Inside a servo motor's rear housing, two plugs must be held ready to mate blind, and their leads kept up off a 73 mm brake that ends 159 mm behind the mounting face; 12,000 a year, near 120 °C. From that face and the shaft's axis, the plugs are centred 41.3 mm out, one 14 × 4.6 mm straight above the shaft and one 4.5 × 4.6 mm turned 30° from it, to the left as seen from the rear; both snap into a 3 mm panel that begins at 129 mm, and need a little sideways freedom. The housing's roof is 45.3 mm up there and 44.2 mm at the rear wall, at 171 mm, where two 2.9 × 13 tapping screws come through 4 mm of metal, 35 mm out at 60° and 120°. Leads and the larger plug come down from a 16 mm hole at 157 mm. Two ribs run along the roof at 75° and 105°; they reach in to 42.1 mm from the axis at the panel and 41.4 mm at the rear wall, and stand 18 mm apart at the panel.

The room is a thin arch between brake and roof, so the part is a curved shell, 1.4 mm thick, with an inner radius of 37.35 mm at the front. With its draft it still clears the brake by 0.5 mm at the brake's rear edge.

Two frames, 3 mm deep, stand on the front end. Each opening is 0.2 mm larger than its plug all round, so that the plugs can shift and find their sockets. The larger frame is 16.4 mm wide, and stands between the roof's ribs with 0.8 mm on each side. A notch 18 mm wide, open from 147 mm to the rear, lets the larger plug and the leads through from the hole above.

PPS-GF40 keeps its shape at 120 °C and insulates, but it is brittle. The screw bosses are therefore 6.2 mm wide and 10 mm long, with holes that taper only from 2.6 to 2.4 mm, so a 2.9 mm screw cuts its thread without splitting them. They begin behind the brake. Everything is drafted along the shaft, and the mould needs no slides.

The model, in CadQuery:

```python
"""Lead guard."""

import math
import cadquery as cq

FRAME = 98
HALF = FRAME / 2
SENSOR_ANGLE = 120
WALL_AT = 171
LINK_Y = 41.3
LINK_H = 4.6
LINK_PLAY = 0.2
STATOR_PLUG_W = 14
PROBE_PLUG_W = 4.5
GUARD_AT, GUARD_FRAME_T, GUARD_WALL, GUARD_R, GUARD_W, GUARD_DRAFT = 129, 3, 1.4, 37.35, 49, 0.6
GUARD_NOTCH_AT, GUARD_NOTCH_W = 147, 18
GUARD_SCREW_R = 35
GUARD_SCREW_ANGLES = (60, 120)
GUARD_PILOT = 2.6
GUARD_BOSS_W = 6.2
GUARD_BOSS_L = 10


def polar(r, angle):
    return r * math.cos(math.radians(angle)), r * math.sin(math.radians(angle))


GUARD_HOLES = [polar(GUARD_SCREW_R, angle) for angle in GUARD_SCREW_ANGLES]
TO_SENSOR = SENSOR_ANGLE - 90


def guard_cone(r):
    """All that lies inside a face of the guard which begins at the radius r."""
    return cq.Workplane("XY", origin=(0, 0, GUARD_AT)).circle(r).extrude(WALL_AT - GUARD_AT, taper=GUARD_DRAFT)


def plug_frame(width):
    """A frame for a plug of this width, on the +y side."""
    outer_y = LINK_Y + LINK_H / 2 + LINK_PLAY + 1
    outline = cq.Sketch().rect(width + 2 * LINK_PLAY + 2, 9).vertices().fillet(0.5)
    window_w, window_h = width + 2 * LINK_PLAY, LINK_H + 2 * LINK_PLAY
    growth = 2 * GUARD_FRAME_T * math.tan(math.radians(GUARD_DRAFT))
    window = (
        cq.Workplane("XY", origin=(0, LINK_Y, GUARD_AT))
        .rect(window_w, window_h)
        .workplane(offset=GUARD_FRAME_T)
        .rect(window_w + growth, window_h + growth)
        .loft(ruled=True)
    )
    inside = cq.Workplane("XY", origin=(0, 0, GUARD_AT)).circle(GUARD_R + GUARD_WALL / 2).extrude(GUARD_FRAME_T)
    return (
        cq.Workplane("XY", origin=(0, outer_y - 9 / 2, GUARD_AT))
        .placeSketch(outline)
        .extrude(GUARD_FRAME_T, taper=GUARD_DRAFT)
        .cut(window)
        .cut(inside)
    )


notch = GUARD_NOTCH_W / 2
bosses = cq.Workplane("XY", origin=(0, 0, WALL_AT))
for angle in GUARD_SCREW_ANGLES:
    bosses = bosses.union(
        cq.Workplane("XY", origin=(0, 0, WALL_AT))
        .pushPoints([polar(GUARD_SCREW_R + 3, angle)])
        .slot2D(6 + GUARD_BOSS_W, GUARD_BOSS_W, angle)
        .extrude(-GUARD_BOSS_L, taper=1)
    )

guard = (
    cq.Workplane("XY", origin=(0, GUARD_R, GUARD_AT))
    .rect(GUARD_W, 24)
    .extrude(WALL_AT - GUARD_AT, taper=2.5)
    .cut(guard_cone(GUARD_R))
    .union(bosses)
    .intersect(guard_cone(GUARD_R + GUARD_WALL))
)

# way for the leads and the stator's plug
way = (
    cq.Sketch()
    .polygon([
        (-notch - 1, WALL_AT + 1),
        (-notch, GUARD_NOTCH_AT),
        (notch, GUARD_NOTCH_AT),
        (notch + 1, WALL_AT + 1),
        (-notch - 1, WALL_AT + 1),
    ])
    .vertices("<Y")
    .fillet(2)
)
guard = guard.cut(cq.Workplane("XZ").placeSketch(way).extrude(-HALF))

# a frame for each plug
for turn, width in ((0, STATOR_PLUG_W), (TO_SENSOR, PROBE_PLUG_W)):
    guard = guard.union(plug_frame(width).rotate((0, 0, 0), (0, 0, 1), turn))

for x, y in GUARD_HOLES:
    pilot = cq.Solid.makeCone(
        GUARD_PILOT / 2 - 0.1, GUARD_PILOT / 2, GUARD_BOSS_L, pnt=cq.Vector(x, y, WALL_AT - GUARD_BOSS_L)
    )
    guard = guard.cut(cq.Workplane(obj=pilot))

result = guard
```
